On the tail of a toy robot's hull, two deck openings of 22 × 10 mm need a smooth cover that suits an armoured vehicle. Measured from midway between the axles (x forward) and from the floor (z), the deck lies at z = 97 mm and the openings are centred at x = -124, y = ±11; screws of 2.6 × 8 mm come up through the 1.5 mm deck at x = -131 and -116 on the centreline, each inside a ring 1.2 mm high with a 5.4 mm bore. The cover must stay behind x = -102, where a gearbox comes through, ahead of the deck's end at x = -143.4, and below z = 135, where the head swings over it; a child may pick up the 1.3 kg robot by it.

Both openings and both screws fit under one rounded cap, so I mould it in ABS with a 1.5 mm wall.

The shape is a body of revolution about a lengthwise axis at z = 94, with a radius of 19.6 mm and round ends. Cutting it at the deck, 3 mm above that axis, makes every side lean inward, and the cap leaves its mould straight up without slides. It ends up about 40 mm long and stands 16.6 mm above the deck.

Two 5.2 mm bosses reach down into the deck's rings and so place the cap. Their pilot holes are 13.4 mm deep and stop about 2 mm short of the outer skin. The screws engage for 6.5 mm, and the robot's 13 N, even if it pulls at one end of the cap, puts only about 20 N on one.

The part in FreeCAD (millimetres):

```python
"""Rear dome."""

import math
import FreeCAD as App
import Part
from FreeCAD import Vector

WALL = 1.5
PIN_DRAFT = 0.6  # degrees, on the bosses and their pilot holes
PILOT_D = 2.08
BOSS_D = 5.2
HOUSING_Z = 97
REAR_DOME, REAR_DOME_Z = [(0, -143), (19.6, -143, 18.5), (19.6, -102.6, 19.4), (0, -102.6)], 94  # radius and x, about an axis at that height
DOME_SCREWS = [(-131, 0), (-116, 0)]


def tan(degrees):
    return math.tan(math.radians(degrees))


def peg(at, d, start, end, draft):
    """A round boss or hole of diameter d at its start, narrowing by its draft."""
    long = end - start
    return Part.makeCone(d / 2, d / 2 - tan(draft) * long, long, Vector(at[0], at[1], start))


def boss(at, tip, root):
    """A screw boss from its free end to beyond the wall that it stands on."""
    return peg(at, BOSS_D, tip, root, -PIN_DRAFT)


def pilot(at, mouth, end):
    """The cored hole in which a screw forms its thread."""
    return peg(at, PILOT_D, mouth, end, PIN_DRAFT)


def rear_dome_form(wall=0):
    (radius, x1, r1), (_, x2, r2) = REAR_DOME[1:3]
    radius, x1, x2, r1, r2 = radius - wall, x1 + wall, x2 - wall, r1 - wall, r2 - wall
    k = math.sqrt(0.5)

    def point(r, x):
        return Vector(x, 0, REAR_DOME_Z - r)

    a = point(0, x1)
    b = point(radius - r1, x1)
    b_mid = point(radius - r1 + k * r1, x1 + r1 - k * r1)
    c = point(radius, x1 + r1)
    d = point(radius, x2 - r2)
    d_mid = point(radius - r2 + k * r2, x2 - r2 + k * r2)
    e = point(radius - r2, x2)
    f = point(0, x2)
    section = Part.Wire([
        Part.LineSegment(a, b).toShape(),
        Part.Arc(b, b_mid, c).toShape(),
        Part.LineSegment(c, d).toShape(),
        Part.Arc(d, d_mid, e).toShape(),
        Part.LineSegment(e, f).toShape(),
        Part.LineSegment(f, a).toShape(),
    ])
    return Part.Face(section).revolve(Vector(0, 0, REAR_DOME_Z), Vector(1, 0, 0), 360)


cavity = rear_dome_form(WALL).cut([boss(p, HOUSING_Z, 120) for p in DOME_SCREWS])
dome = rear_dome_form().cut(cavity)
dome = dome.common(Part.makeBox(60, 60, 30, Vector(-150, -30, HOUSING_Z)))
dome = dome.cut([pilot(p, HOUSING_Z, HOUSING_Z + 13.4) for p in DOME_SCREWS])

result = dome
Part.show(result)
```
